An ocean float rises by pushing oil out of a cylinder, against the full pressure of the sea. You are designing the piston.

- Cylinder bore: 38 H7, hard anodised and polished. Stroke 230 mm at 0.135 mm/s, about 300 strokes in four years.
- Oil on one side at up to 202 bar, dry air under slight vacuum on the other. No oil may pass.
- Thrust 22.9 kN, and 28.3 kN if the motor pushes to its limit.
- The rod on the dry side is a tube with a 34 mm end face, the datum, and an M24 x 1.5 thread inside, clear for 15 mm.
- At the end of the stroke the cylinder's foot is 24 mm from that face.
- The piston must come off the rod for new seals, with no flats on its outside.
- 720 a year.

Thrust should go through faces and not threads. The piston's shoulder bears on the rod's end over 455 mm2, so even 28.3 kN gives only 62 MPa, and 6061-T6 will do. The M24 stud, 11 mm long with a relief at its root, just holds the two together.

The body is 37.9 mm across and 22 mm long, 2 mm short of the foot. Nearest the oil is a groove 5 mm wide and 33.8 mm in diameter. It squeezes a 2.5 mm O-ring to 2.1 mm, or 16%, and has room on the dry side for a 1.4 mm backup ring, so that 202 bar can't press the rubber into the gap. Behind it a second groove takes a wear band 1.5 mm thick, which stands just proud and keeps metal off the polished bore.

All diameters are turned in one setting, so seal and band run true; then the crown is faced. Two 4 mm holes in it, 24 mm apart, take a pin spanner. Hard anodising protects the surface.

The part in CadQuery (millimetres):

```python
"""Piston; z = 0 is the crown, on the oil side, and the rod's end face, the datum, lies at z = 22."""

import math
import cadquery as cq

BORE = 38
RELIEF_W = 3
RELIEF_UNDER = 2.4
PIN_D = 4
PIN_DEPTH = 5
PISTON_PIN_R = 12
PISTON_D, PISTON_L, PISTON_THREAD_D, PISTON_THREAD_L = BORE - 0.1, 22, 24, 11
PISTON_GROOVE_D = BORE - 4.2
PISTON_GROOVE_Z = (4, 9)
WEAR_GROOVE_Z = 12.5
WEAR_W = 5.6
WEAR_T = 1.5
WEAR_GROOVE_D, WEAR_GROOVE_W = BORE - 2 * WEAR_T - 0.05, WEAR_W + 0.2


def ring(outer, inner, z0, z1):
    return cq.Workplane("XY", origin=(0, 0, z0)).circle(outer / 2).circle(inner / 2).extrude(z1 - z0)


def drilled(d, depth):
    """A blind hole below z = 0, with the drill's point."""
    return (
        cq.Workplane("XZ")
        .polyline([(0, 1), (d / 2, 1), (d / 2, -depth), (0, -depth - d / 2 * math.tan(math.radians(20)))])
        .close()
        .revolve(360, (0, 0, 0), (0, 1, 0))
    )


thread = (
    cq.Workplane("XY", origin=(0, 0, PISTON_L))
    .circle(PISTON_THREAD_D / 2)
    .extrude(PISTON_THREAD_L)
    .faces(">Z")
    .edges()
    .chamfer(1)
)

part = (
    cq.Workplane("XY")
    .circle(PISTON_D / 2)
    .extrude(PISTON_L)
    .faces("<Z")
    .edges()
    .chamfer(1)
    .faces(">Z")
    .edges()
    .chamfer(0.4)
    .union(thread)
    .cut(ring(PISTON_D, PISTON_GROOVE_D, *PISTON_GROOVE_Z))
    .cut(ring(PISTON_D, WEAR_GROOVE_D, WEAR_GROOVE_Z, WEAR_GROOVE_Z + WEAR_GROOVE_W))
    .cut(ring(PISTON_THREAD_D, PISTON_THREAD_D - RELIEF_UNDER, PISTON_L, PISTON_L + RELIEF_W))
)

pin_hole = drilled(PIN_D, PIN_DEPTH).rotate((0, 0, 0), (1, 0, 0), 180)
for side in (-1, 1):
    part = part.cut(pin_hole.translate((side * PISTON_PIN_R, 0, 0)))

result = part
```
